At the end of a trainer's 40 mm square boom, one piece joins the boom to the plates that carry the leg slings and the crank drive. With the centre of the boom's end face as datum, there are four M6 threads at ±12 mm across and ±11 mm in height; two 3 mm cheek plates with outer faces at ±29 mm, reaching 54 mm back beside the boom and down to -15 mm; and two 6 mm lugs in front, at heights of about -43 and +46 mm. A conduit fitting with a 16 mm thread and a 22 mm collar sits 80 mm up, facing forward, and arrives with its leads and plugs already in it. The slings and drive load the joint with 220 N m downward. 120 are needed a year.

The piece has to face the boom's end and also give the cheeks a long seam beside it. A channel does both. It is laser-cut from 4 mm mild steel, which welds to cheeks and lugs, and bent twice.

The web lies on the boom's end, with four 6.6 mm holes for the M6 screws. The flanges run 57 mm back, 29 mm from the middle on the inside, so the cheeks lie flat against them. They are 80 mm high, from -38 to +42 mm. The cheeks lap the upper 57 mm of that, which gives them a deep seam against the 220 N m.

Above and below the flanges the web continues as narrower tongues, to -46 and +52 mm, so that both lugs meet flat plate.

A 30 mm wide tab rises to 91 mm for the conduit. Its 16.5 mm slot is open at the top, because a fitting with plugs on its leads cannot be threaded through a closed hole.

CAD program (CadQuery, mm):

```python
"""Saddle."""

import cadquery as cq

CLEAR = {3: 3.4, 4: 4.5, 5: 5.5, 6: 6.6, 8: 9, 10: 11}  # clearance holes, ISO 273 medium
INNER_S = (-60, 598)
PLUG_SCREWS = [(y, n) for y in (-12, 12) for n in (-11, 11)]
SADDLE_T, SADDLE_HALF, SADDLE_S, SADDLE_N, SADDLE_WEB_N, CONDUIT_N = 4, 33, 541, (-38, 42), (-46, 52), 80
FITTING_D = 22
FITTING_SLOT = 16.5


def span(x, y, z, r=0):
    """A block from its limits, with its edges along x rounded."""
    block = cq.Workplane("XY").box(x[1] - x[0], y[1] - y[0], z[1] - z[0], centered=False)
    if r:
        block = block.edges("|X").fillet(r)
    return block.translate((x[0], y[0], z[0]))


t = SADDLE_T
half = SADDLE_HALF - 2 * t
(low, top), tab = SADDLE_WEB_N, FITTING_D / 2 + 4
reach = INNER_S[1] - SADDLE_S - t
back = -t - reach

# web and flanges, bent with an inner radius of t
outer = span((back, t), (-SADDLE_HALF, SADDLE_HALF), SADDLE_N).edges("|Z and >X").fillet(2 * t)
inner = span((back - t, 0), (t - SADDLE_HALF, SADDLE_HALF - t), SADDLE_N).edges("|Z and >X").fillet(t)
saddle = outer.cut(inner)

# free corners of the flanges
saddle = saddle.edges("|Y").edges("<X").edges("<Z").fillet(12)
saddle = saddle.edges("|Y").edges("<X").edges(">Z").fillet(3)

saddle = saddle.union(span((0, t), (4 - half, half - 4), (low, top), 2))
saddle = saddle.union(span((0, t), (-tab, tab), (0, CONDUIT_N + FITTING_D / 2), 2))

screws = cq.Workplane("YZ").pushPoints(PLUG_SCREWS).circle(CLEAR[6] / 2).extrude(t)
slot = (
    cq.Workplane("YZ")
    .center(0, 1.5 * CONDUIT_N)
    .slot2D(CONDUIT_N + FITTING_SLOT, FITTING_SLOT, 90)
    .extrude(t)
)

result = saddle.cut(screws).cut(slot)
```
